A check valve for dirty sump water needs a swinging flapper, 50,000 a year, that backs a flat rubber seal and takes 125 N of back pressure on a round seat bead 43.5 mm across. Measured from the middle of the seal's back, the 6 mm hinge pin lies 32 mm to one side and 2 mm towards the seat, between posts whose inner faces are 17.7 mm either side of the middle; a spring coil 9 mm across sits on the pin, from 2.6 to 11 mm off the middle, and its 0.9 mm wire end presses on the flapper's centre with 1 to 2 N. The seal is 3 mm thick with a 9.6 mm hole, and shrinks to 2.65 mm under load, so the flapper must be free to settle by that difference without leaking through its middle.

I mould it in PVC, with a slide on each side for the eyes and the knob. The disc is 48 mm across, so it backs the rubber well past the bead. It is 4.6 mm thick at the rim and 5.5 mm at the crown; as a plate held at the bead it sees about 2.4 MPa at 4.6 mm.

Two arms, 6 mm thick, leave 0.3 mm to each post and 22.8 mm between them for the coil. Their eyes are 6.3 mm wide but 7 mm along the flow, which covers the 0.35 mm that the rubber gives.

The seal buttons over a 19 mm knob on a 10 mm neck, so nothing pierces the disc. The knob is hollow, to avoid a thick lump in the moulding. The wire's end sits in a blind socket, 1.4 mm wide and 3 mm deep, with a shallow dimple round its mouth.

CAD program (CadQuery, mm):

```python
"""Flapper."""

from math import atan2, cos, hypot, radians, sin, tan
import cadquery as cq

DRAFT = 1
DISC_D, RIM_H, RIM_R, DOME_H, CROWN_D = 48, 4.6, 3.4, 5.5, 7
REACH, DROP = 32, 2  # the pin lies so far from the middle of the disc, and so far under it
ARM_Y, ARM_T, ARM_H, ARM_END, EYE_R, HEEL_R = 11.4, 6, 6.5, 8, 5.3, 5
DIMPLE_D, DIMPLE_DEPTH = 6, 0.3
SOCKET_D, SOCKET_DEPTH = 1.4, 3  # blind; the spring's hook presses on its floor
SEAL_HOLE = 9.6
SEAL_H = 2.65  # 50 Shore A, as the rated back pressure squeezes it on the seat
NECK_D, KNOB_D, KNOB_H, KNOB_LAND, KNOB_BORE = 10, 19, 5.5, 1, 5.5  # the seal is stretched over this knob
BELLY = 0.2  # draft of the disc's underside, for the slides that form the knob
PIN_HOLE, EYE_SLOT = 6.3, 7  # the slot lets the seal settle flat, squeezed or not


def lean(height, draft=DRAFT):
    return height * tan(radians(draft))


def eye(angle):
    return (-REACH + EYE_R * cos(radians(angle)), -DROP + EYE_R * sin(radians(angle)))


def dome_middle(start, end, slope):
    """Middle of the arc that leaves start with the given slope and runs to end."""
    dx, dy = end[0] - start[0], end[1] - start[1]
    turn = atan2(slope, 1) - atan2(dy, dx)
    bulge = tan(turn / 2) / 2
    return (start[0] + dx / 2 - dy * bulge, start[1] + dy / 2 + dx * bulge)


heel, tip = -REACH - EYE_R, -SEAL_H - KNOB_H

# two cranked arms with slotted eyes, drafted both ways from z = 0
side = (
    cq.Workplane("XZ", origin=(0, DISC_D / 2, 0))
    .moveTo(*eye(180))
    .threePointArc(eye(255), eye(330))
    .lineTo(EYE_R + DROP - REACH, 0)
    .lineTo(-ARM_END, 0)
    .lineTo(-ARM_END, RIM_H)
    .lineTo(heel + 0.6, ARM_H)
    .lineTo(heel - lean(DROP), 0)
    .close()
    .moveTo(-REACH, -DROP)
    .slot2D(EYE_SLOT, PIN_HOLE, 90)
    .extrude(DISC_D)
    .edges(cq.selectors.NearestToPointSelector((heel + 0.6, 0, ARM_H)))
    .fillet(HEEL_R)
)
arms = (
    cq.Workplane("XY")
    .pushPoints([(-REACH, -ARM_Y - ARM_T / 2), (-REACH, ARM_Y + ARM_T / 2)])
    .rect(2 * REACH, ARM_T)
    .extrude(2 * ARM_H, taper=DRAFT)
    .mirror("XY", union=True)
)

# domed disc and hollow knob
crown, rim = (CROWN_D / 2, DOME_H), (DISC_D / 2 - 0.2, RIM_H)
half = (
    cq.Sketch()
    .arc(crown, dome_middle(crown, rim, -0.03), rim)
    .segment((DISC_D / 2, 0))
    .segment((NECK_D / 2, -BELLY))
    .segment((NECK_D / 2, -SEAL_H))
    .segment((KNOB_D / 2, -SEAL_H - BELLY / 2))
    .segment((KNOB_D / 2, -SEAL_H - KNOB_LAND))
    .segment((SEAL_HOLE / 2 - 0.3, tip))
    .segment((KNOB_BORE / 2, tip))
    .segment((KNOB_BORE / 2 - 0.2, 0))
    .segment((0, 0))
    .segment((0, DOME_H))
    .close()
    .assemble()
    .vertices(cq.selectors.NearestToPointSelector((rim[0], rim[1], 0)))
    .fillet(RIM_R)
)
disc = cq.Workplane("XZ").placeSketch(half).revolve(360, (0, 0, 0), (0, 1, 0))

result = (
    side.intersect(arms)
    .union(disc)
    .copyWorkplane(cq.Workplane("XY", origin=(0, 0, DOME_H)))
    .cboreHole(SOCKET_D, DIMPLE_D, DIMPLE_DEPTH, SOCKET_DEPTH)
)
```
